- Guides two gripper fingers along X.
- Datum: centre of the seat on the body; Z toward the fingertips; mm.
- Body: M2.5 cap screws at X ±18, Y ±10.3; 2.5 dowels, 2.3 proud, at (12.5, −10.3) and (−12.5, 10.3). A 9.3 mm rod end rises to Z −0.3 and may overshoot by 0.24.
- Levers: arms from below at X ±13 end in 4.5 balls, which move over X ±(10.1–15.5) at Z 7.
- Fingers: 10 wide, underside at Z 4.8. Each runs on two rows of 2.5 balls at Y ±5.4, Z 7.2, fed from the rail's ends. With their end plates they reach X ±24.6.
- Stay within Y ±13.8.
- End ball: 117 N at 45°. Each finger: 147 N pull, 2.65 N m roll.
- Greased; 30,000 a year.

One channel, with a raceway in each wall, serves both fingers and so keeps them in line. It is moulded in stainless 420, hardened to 55 HRC for the ball contacts, and ground on pads and raceways.

Each raceway has two R1.3 flanks that meet the ball at 45°, so the same two rows take pull, side load and roll. Funnels at both ends lead the balls in. The rail is 50 mm long and covers the end plates by 0.4 mm.

The channel is 11.6 mm wide, 0.8 mm clear of each finger. Two 11 × 6 mm windows pass the levers. A 0.3 mm relief along the back gives the rod 0.6 mm in all and leaves two seating pads.

Counterbores of 5 mm sink the screw heads and leave 1.0 mm to the raceway's grease groove. One dowel hole is round; the other is a slot that forgives pitch error. Two blind slots in the back thin the walls for moulding.

CAD program (FreeCAD, mm):

```python
"""Rail."""

import math
import FreeCAD as App
import Part
from FreeCAD import Vector

LEAD_IN = 0.3  # chamfer at the mouths of holes
FLOOR_R = 0.6  # at the bottom of pockets in hardened pieces
SHAFT_X = 13
MOULD_DRAFT = 1
RAIL_L, RAIL_W, RAIL_H, RAIL_CORNER_R, RAIL_EDGE_R = 50, 27.4, 9.5, 1.2, 0.8
RAIL_DRAFT = 0.3
CHANNEL_W, RAIL_FLOOR, CHANNEL_R = 11.6, 4.2, 0.5
BACK_RELIEF_W, BACK_RELIEF, BACK_RELIEF_RAMP = 13.4, 0.3, 0.7
WINDOW_L, WINDOW_W = 11, 6
RAIL_CORES, RAIL_CORE_L, RAIL_CORE_W, RAIL_CORE_DEPTH = [(0, 8.6), (0, -8.6)], 20.5, 2, 6  # keep the walls thin enough to mould
SCREW_X, SCREW_Y = 18, 10.3
SCREW_CLEAR, CBORE_D, CBORE_DEPTH = 2.9, 5, 2.7  # for ISO 4762 M2.5; leaves 1.0 behind the grease groove and 1.5 behind the balls' track
DOWELS = [(12.5, -SCREW_Y), (-12.5, SCREW_Y)]
DOWEL_D = 2.5
DOWEL_SEAT = 3.2
DOWEL_PLAY = 0.1
DOWEL_FLOAT = 0.3  # the rail's second hole is a slot that points at the first, so much longer each way
FINGER_W = 10
BALL_D = 2.5
RACE_PLAY = 0.003
RACE_H = 7.2  # the balls' centres above the rail's back
RACE_R, RACE_ROOT_R, RACE_DEPTH = 1.3, 0.5, 1.4  # a raceway's flanks (0.52 of the ball), its grease groove, and that groove's floor from the ball's centre
FUNNEL_D, FUNNEL_ANGLE = 3.3, 30  # leads the balls into the raceways' ends
RACE_Y = (CHANNEL_W + FINGER_W) / 4
RACE_SHIFT = (RACE_R - BALL_D / 2 - RACE_PLAY) * math.sqrt(0.5)  # a flank's centre from the ball's, both ways
SCREWS = [(i * SCREW_X, j * SCREW_Y) for i, j in ((1, 1), (-1, 1), (-1, -1), (1, -1))]


def rounded_rectangle(length, width, radius, z):
    """A rectangle with round corners, centred on the Z axis at height z."""
    x, y, r = length / 2, width / 2, radius
    k = r * (1 - math.sqrt(0.5))
    curves = [
        Part.LineSegment(Vector(r - x, -y, z), Vector(x - r, -y, z)),
        Part.Arc(Vector(x - r, -y, z), Vector(x - k, k - y, z), Vector(x, r - y, z)),
        Part.LineSegment(Vector(x, r - y, z), Vector(x, y - r, z)),
        Part.Arc(Vector(x, y - r, z), Vector(x - k, y - k, z), Vector(x - r, y, z)),
        Part.LineSegment(Vector(x - r, y, z), Vector(r - x, y, z)),
        Part.Arc(Vector(r - x, y, z), Vector(k - x, y - k, z), Vector(-x, y - r, z)),
        Part.LineSegment(Vector(-x, y - r, z), Vector(-x, r - y, z)),
        Part.Arc(Vector(-x, r - y, z), Vector(k - x, k - y, z), Vector(r - x, -y, z)),
    ]
    return Part.Wire([c.toShape() for c in curves])


def slot(length, width, z=0):
    """A slot along X of the given overall size, centred on the Z axis at height z."""
    x, r = length / 2, width / 2
    curves = [
        Part.LineSegment(Vector(r - x, -r, z), Vector(x - r, -r, z)),
        Part.Arc(Vector(x - r, -r, z), Vector(x, 0, z), Vector(x - r, r, z)),
        Part.LineSegment(Vector(x - r, r, z), Vector(r - x, r, z)),
        Part.Arc(Vector(r - x, r, z), Vector(-x, 0, z), Vector(r - x, -r, z)),
    ]
    return Part.Wire([c.toShape() for c in curves])


def edges_at(shape, z):
    """The level edges of a shape at height z."""
    return [e for e in shape.Edges if abs(e.CenterOfMass.z - z) < 1e-4]


def raceways():
    """Two raceways along X, with their roots outside the ball rows."""
    # Two arcs cradle each ball at 45 degrees: the full grip puts 2,400 MPa under the end ball, where a race bears 3,900 at 55 HRC and 3,400 at 48.
    along = Vector(1, 0, 0)
    pair = []
    for side in (1, -1):
        y = side * (RACE_Y - RACE_SHIFT)
        upper = Part.makeCylinder(RACE_R, 2 * RAIL_L, Vector(-RAIL_L, y, RACE_H + RACE_SHIFT), along)
        lower = Part.makeCylinder(RACE_R, 2 * RAIL_L, Vector(-RAIL_L, y, RACE_H - RACE_SHIFT), along)
        root_y = side * (RACE_Y + RACE_DEPTH - RACE_ROOT_R)
        root = Part.makeCylinder(RACE_ROOT_R, 2 * RAIL_L, Vector(-RAIL_L, root_y, RACE_H), along)
        pair.append(upper.common(lower).fuse(root))
    return pair


def funnels(x):
    """A cone round each ball row, which narrows into the end face at x."""
    throat = BALL_D / 4
    height = (FUNNEL_D / 2 - throat) / math.tan(math.radians(FUNNEL_ANGLE))
    return [
        Part.makeCone(FUNNEL_D / 2, throat, height, Vector(x, side * RACE_Y, RACE_H), Vector(-x, 0, 0))
        for side in (1, -1)
    ]


def rail_channel():
    """The channel along X, with its raceways and chamfered mouth."""
    half, floor, lip = CHANNEL_W / 2, RAIL_FLOOR, RAIL_H - LEAD_IN
    points = [
        (-half, floor),
        (half, floor),
        (half, lip),
        (half + 2 * LEAD_IN, RAIL_H + LEAD_IN),
        (-half - 2 * LEAD_IN, RAIL_H + LEAD_IN),
        (-half, lip),
    ]
    section = Part.makePolygon([Vector(-RAIL_L, y, z) for y, z in points + points[:1]])
    channel = Part.Face(section).extrude(Vector(2 * RAIL_L, 0, 0))
    channel = channel.makeFillet(CHANNEL_R, [e for e in edges_at(channel, floor) if e.Length > RAIL_L])
    for raceway in raceways():
        channel = channel.fuse(raceway)
    return channel.removeSplitter()


def rail_block():
    """The rail before its channel."""
    inset = RAIL_H * math.tan(math.radians(RAIL_DRAFT))
    back = rounded_rectangle(RAIL_L - 2 * inset, RAIL_W - 2 * inset, RAIL_CORNER_R - inset, 0)
    front = rounded_rectangle(RAIL_L, RAIL_W, RAIL_CORNER_R, RAIL_H)
    block = Part.makeLoft([back, front], True, True)
    block = block.makeFillet(RAIL_EDGE_R, edges_at(block, 0) + edges_at(block, RAIL_H))

    # a relief with ramped sides leaves two seating pads
    wide, narrow = BACK_RELIEF_W / 2 + BACK_RELIEF_RAMP, BACK_RELIEF_W / 2 - BACK_RELIEF_RAMP
    points = [(-wide, -BACK_RELIEF), (wide, -BACK_RELIEF), (narrow, BACK_RELIEF), (-narrow, BACK_RELIEF)]
    section = Part.makePolygon([Vector(-RAIL_L, y, z) for y, z in points + points[:1]])
    block = block.cut(Part.Face(section).extrude(Vector(2 * RAIL_L, 0, 0)))

    # windows for the levers
    window = Part.Face(slot(WINDOW_L, WINDOW_W)).extrude(Vector(0, 0, RAIL_H))
    block = block.cut([window.translated(Vector(x, 0, 0)) for x in (-SHAFT_X, SHAFT_X)])

    # cores, which the body covers
    inset = RAIL_CORE_DEPTH * math.tan(math.radians(MOULD_DRAFT))
    core = Part.makeLoft(
        [slot(RAIL_CORE_L, RAIL_CORE_W), slot(RAIL_CORE_L - 2 * inset, RAIL_CORE_W - 2 * inset, RAIL_CORE_DEPTH)],
        True,
        True,
    )
    core = core.makeFillet(FLOOR_R, edges_at(core, RAIL_CORE_DEPTH))
    block = block.cut([core.translated(Vector(x, y, 0)) for x, y in RAIL_CORES])

    for x, y in SCREWS:
        block = block.cut(Part.makeCylinder(SCREW_CLEAR / 2, RAIL_H, Vector(x, y, 0)))
        block = block.cut(Part.makeCylinder(CBORE_D / 2, CBORE_DEPTH, Vector(x, y, RAIL_H - CBORE_DEPTH)))

    # a round hole locates the rail, and a slot clocks it
    (x0, y0), (x1, y1) = DOWELS
    width = DOWEL_D + DOWEL_PLAY
    hole = Part.makeCylinder(width / 2, DOWEL_SEAT)
    clock = Part.Face(slot(2 * DOWEL_FLOAT + width, width)).extrude(Vector(0, 0, DOWEL_SEAT))
    hole = hole.makeFillet(FLOOR_R, edges_at(hole, DOWEL_SEAT))
    clock = clock.makeFillet(FLOOR_R, edges_at(clock, DOWEL_SEAT))
    clock.rotate(Vector(0, 0, 0), Vector(0, 0, 1), math.degrees(math.atan2(y1 - y0, x1 - x0)))
    block = block.cut([hole.translated(Vector(x0, y0, 0)), clock.translated(Vector(x1, y1, 0))])
    mouths = [
        e for e in edges_at(block, 0)
        if any(math.hypot(e.CenterOfMass.x - x, e.CenterOfMass.y - y) < DOWEL_D for x, y in DOWELS)
    ]
    return block.makeChamfer(LEAD_IN, mouths)


rail = rail_block().cut(rail_channel())
for end in (1, -1):
    rail = rail.cut(funnels(end * RAIL_L / 2))

result = rail.removeSplitter()
Part.show(result)
```
